Side wall of a small robot arm's swinging turret; it carries the shoulder servo. Datum: x = 0 at the swing axis, forward positive; z = 0 at the turret floor's underside. All in mm.

- Floor, 3 thick: tabs at x −22.5 to −7.5 and 12.5 to 22.5.
- Two upright cross plates, 3 thick, centred at x = ±25.5: tabs at z 0 to 6 and 13 to 19, an M3 screw between them at z 9.5.
- Servo: shaft at (15, 29.5), body 23 × 12 lying along x, its middle 5.5 behind the shaft. Two M3 clamp screws grip the wall 9.25 above and below that middle.
- Levelling rod: M3 pivot screw at (−20, 47), which must stay put while the rod turns; about 3 N.
- Three flat leads, 4 wide and stacked 4 high off the wall, are strapped on at (−19, 29.5) with a 2.5 × 1 tie.

The servo stalls at 0.157 N m. Used indoors; 2,000 a year; pupils assemble it.

Every interface lies in one plane, so this is a flat plate: 3 mm acrylic, laser-cut.

It is 60 mm long, which leaves 2.85 mm outside the cross plates' slots. The bottom edge drops to z = −2.5, so the floor's slots are closed all round. The front reaches z = 42, above the upper clamp screw. From there the top edge climbs to the rear, only to carry the rod's pivot, whose hole keeps 1.9 mm of wall at its thinnest.

Slots are 0.3 mm larger than their tabs, because sheet thickness varies. Holes for screws that pass through are 3.3 mm. The clamp screws and the rod's pivot get 2.6 mm holes, in which an M3 screw forms its own thread and is held by friction.

The servo's window is 23.3 × 12.4 mm. Two 2.7 mm square holes at 5.5 mm centres leave a 2.8 mm bar for the tie.

CAD program (FreeCAD, mm):

```python
"""Shoulder wall, drawn lying flat: x is the brief's x, y is the brief's z, and z = 0 is the outer face."""

import FreeCAD as App
import Part
from FreeCAD import Vector

T = 3  # black acrylic with its brown masking left on
FIT = 0.3  # a slot over its tab; the sheet may be 8 % too thick
RUN_D = 3.3  # an M3 screw turns freely
FORM_D = 2.6  # an M3 screw forms its own thread, and the friction locks it
SERVO_L, SERVO_W = 23, 12
SERVO_MID = -5.5  # middle of the case, from the output
WINDOW_L, WINDOW_W = SERVO_L + 0.3, SERVO_W + 0.4
COLLAR_SCREW = 9.25
FLOOR_L, FLOOR_NOTCH, FLOOR_NOTCH_X = 45, 20, -2.5
WALL_L, WALL_LOW, WALL_TOP, WALL_R = 60, -2.5, 42, 3
WALL_CHAMFER_Z = 40  # where the shoulder wall's rear edge leans in
TIE_HOLE, TIE_X, TIE_PITCH = 2.7, -19, 5.5
CROSS_IN, CROSS_H, CROSS_TAB = 24, 19, 6
CROSS_X = CROSS_IN + T / 2
SHOULDER_X, SHOULDER_H = 15, 29.5
REAR_CORNER = (-35, 17.5)
CORNER_R = 3.75


def moved(point, by):
    return (point[0] + by[0], point[1] + by[1])


def slot(x, y, length, width):
    """Rectangular cutter through the sheet, centred on x, y."""
    return Part.makeBox(length, width, T, Vector(x - length / 2, y - width / 2, 0))


def hole(x, y, d):
    """Round cutter through the sheet."""
    return Part.makeCylinder(d / 2, T, Vector(x, y, 0))


def servo_opening(x, y, screw_d):
    """Window for the case, and the two holes of the clamp screws; x, y is the servo's output."""
    middle = x + SERVO_MID
    return [
        slot(middle, y, WINDOW_L, WINDOW_W),
        hole(middle, y - COLLAR_SCREW, screw_d),
        hole(middle, y + COLLAR_SCREW, screw_d),
    ]


def wall_openings(side):
    """Every opening but the rod's pivot; side is 1 for this wall, and -1 would mirror the floor's slots for the turret's opposite wall."""
    notch = -side * FLOOR_NOTCH_X
    openings = servo_opening(SHOULDER_X, SHOULDER_H, FORM_D)
    for dy in (-TIE_PITCH / 2, TIE_PITCH / 2):
        openings.append(slot(TIE_X, SHOULDER_H + dy, TIE_HOLE, TIE_HOLE))
    for x in (-CROSS_X, CROSS_X):
        openings.append(hole(x, CROSS_H / 2, RUN_D))
        for y in (CROSS_TAB / 2, CROSS_H - CROSS_TAB / 2):
            openings.append(slot(x, y, T + FIT, CROSS_TAB + FIT))
    for start, end in ((-FLOOR_L / 2, notch - FLOOR_NOTCH / 2), (notch + FLOOR_NOTCH / 2, FLOOR_L / 2)):
        openings.append(slot((start + end) / 2, T / 2, end - start + FIT, T + FIT))
    return openings


pivot = moved((SHOULDER_X, SHOULDER_H), REAR_CORNER)
peak = moved(pivot, (-WALL_R, CORNER_R))
corners = [
    (-WALL_L / 2, WALL_LOW),
    (WALL_L / 2, WALL_LOW),
    (WALL_L / 2, WALL_TOP),
    peak,
    (-WALL_L / 2, WALL_CHAMFER_Z),
]
outline = Part.makePolygon([Vector(x, y, 0) for x, y in corners + corners[:1]])
wall = Part.Face(outline).extrude(Vector(0, 0, T))
wall = wall.makeFillet(WALL_R, [e for e in wall.Edges if e.BoundBox.ZLength > T / 2])
wall = wall.cut(wall_openings(1) + [hole(pivot[0], pivot[1], FORM_D)])

result = wall
Part.show(result)
```
